A hoist gripper has a central body that guides a sliding rod and carries three radial arms. Heights run up the rod's axis from the body's lower face.

- Six upright plates, each 4 mm thick and 26 mm high, are welded on in three pairs at 120°. Each pair has a 7.9 mm gap. The plates stand at height 5 mm, with their roots 13.5 mm from the axis. Each root's lower corner is notched, 2.5 mm along the plate and 4 mm high, which leaves room for a milled seat's round corner.
- A bronze bush, 14.045 mm diameter and 28 mm long under an 18 × 2 mm flange, is pressed in from above. The flange's top lies at 61 mm and takes the rod's landing.
- The 9.9 mm rod comes out through the lower face.
- Swinging legs pass 20.5 mm from the axis near the lower face.
- Each pair brings about 96 N from its pivot, and twice that in the proof test.
- Indoor use; 20 a year.

The body must hold plates and rod square to each other and must weld well. I turn it from S355 bar and mill the plate seats.

A 40 × 5 mm disc at the bottom gives the plates a floor and stays 0.5 mm inside the swinging legs. Above it the body is 32 mm in diameter. Milled rebates leave flats 13.5 mm from the axis, with a 7.9 mm tongue between each pair of seats. The plates are clamped against the tongue, so it sets their gap without a welding gauge.

From height 33 mm the body narrows to a 20 mm neck, which keeps 3 mm of wall around the bush. The neck ends at 59 mm, so the 2 mm flange lands at 61 mm. The seat is 14 mm in diameter and 28.5 mm deep, 0.5 mm more than the bush, so the flange seats first. Below it a 10.5 mm bore clears the rod, leaving the bush as the only guide.

The model, in OpenSCAD:

```openscad
// Hub.

$fn = 96;

ARMS = 3;
EDGE = 0.4;  // broken edges and lead-ins
LEVER_STOCK = 8;
LEVER_T = LEVER_STOCK - 0.4;  // the swinging legs are ground on both sides, so that their stock's tolerance takes no side play
WING_GAP = LEVER_T + 0.3;
DISC_D = 40;
DISC_T = 5;
// body with a rebate for each upright plate (wing); the tongue between two sets their gap
HUB_D = 32;
HUB_L = 33;
HUB_FLAT = 13.5;
REBATE_RAD = 3.5;
NECK_D = 20;
NECK_L = 59;
NECK_RAD = 1;
HUB_BORE = 10.5;
SEAT_D = 14;  // H7
SEAT_DEPTH = 28.5;
SEAT_DRILL_D = 13.5;
SEAT_DRILL_DEPTH = 30;

eps = 0.01;

module disc() {
    rotate_extrude()
        polygon([[0, 0], [DISC_D / 2 - EDGE, 0], [DISC_D / 2, EDGE], [DISC_D / 2, DISC_T], [0, DISC_T]]);
}

// The turned body and neck; its foot stands inside the disc.
module body() {
    rotate_extrude()
        polygon(concat(
            [[0, EDGE], [HUB_D / 2, EDGE], [HUB_D / 2, HUB_L - EDGE], [HUB_D / 2 - EDGE, HUB_L]],
            [for (i = [0 : 24]) let (a = 270 - 90 * i / 24)
                [NECK_D / 2 + NECK_RAD + NECK_RAD * cos(a), HUB_L + NECK_RAD + NECK_RAD * sin(a)]],
            [[NECK_D / 2, NECK_L - EDGE], [NECK_D / 2 - EDGE, NECK_L], [0, NECK_L]]
        ));
}

// The outline of one rebate, with its floor let into the disc by eps.
module rebate() {
    translate([WING_GAP / 2, DISC_T]) {
        translate([REBATE_RAD, REBATE_RAD])
            offset(r = REBATE_RAD)
                square([HUB_D / 2 - 2 * REBATE_RAD, NECK_L - 2 * REBATE_RAD]);
        translate([REBATE_RAD, -eps])
            square([HUB_D / 2 - REBATE_RAD, REBATE_RAD]);
    }
}

module rebates() {
    for (i = [0 : ARMS - 1])
        rotate([0, 0, 360 / ARMS * i])
            translate([HUB_FLAT, 0, 0])
                rotate([90, 0, 90])
                    linear_extrude(HUB_D / 2 - HUB_FLAT + eps)
                        for (side = [0, 1])
                            mirror([side, 0]) rebate();
}

// The through bore, the drill's cone and the seat, with both lead-ins.
module bore() {
    drill_z = NECK_L - SEAT_DRILL_DEPTH;
    rotate_extrude()
        polygon([
            [0, -eps],
            [HUB_BORE / 2 + EDGE + eps, -eps],
            [HUB_BORE / 2, EDGE],
            [HUB_BORE / 2, drill_z - (SEAT_DRILL_D - HUB_BORE) / 2 / tan(59)],
            [SEAT_DRILL_D / 2, drill_z],
            [SEAT_DRILL_D / 2, NECK_L - SEAT_DEPTH],
            [SEAT_D / 2, NECK_L - SEAT_DEPTH],
            [SEAT_D / 2, NECK_L - EDGE],
            [SEAT_D / 2 + EDGE + eps, NECK_L + eps],
            [0, NECK_L + eps]
        ]);
}

difference() {
    union() {
        disc();
        difference() {
            body();
            rebates();
        }
    }
    bore();
}
```
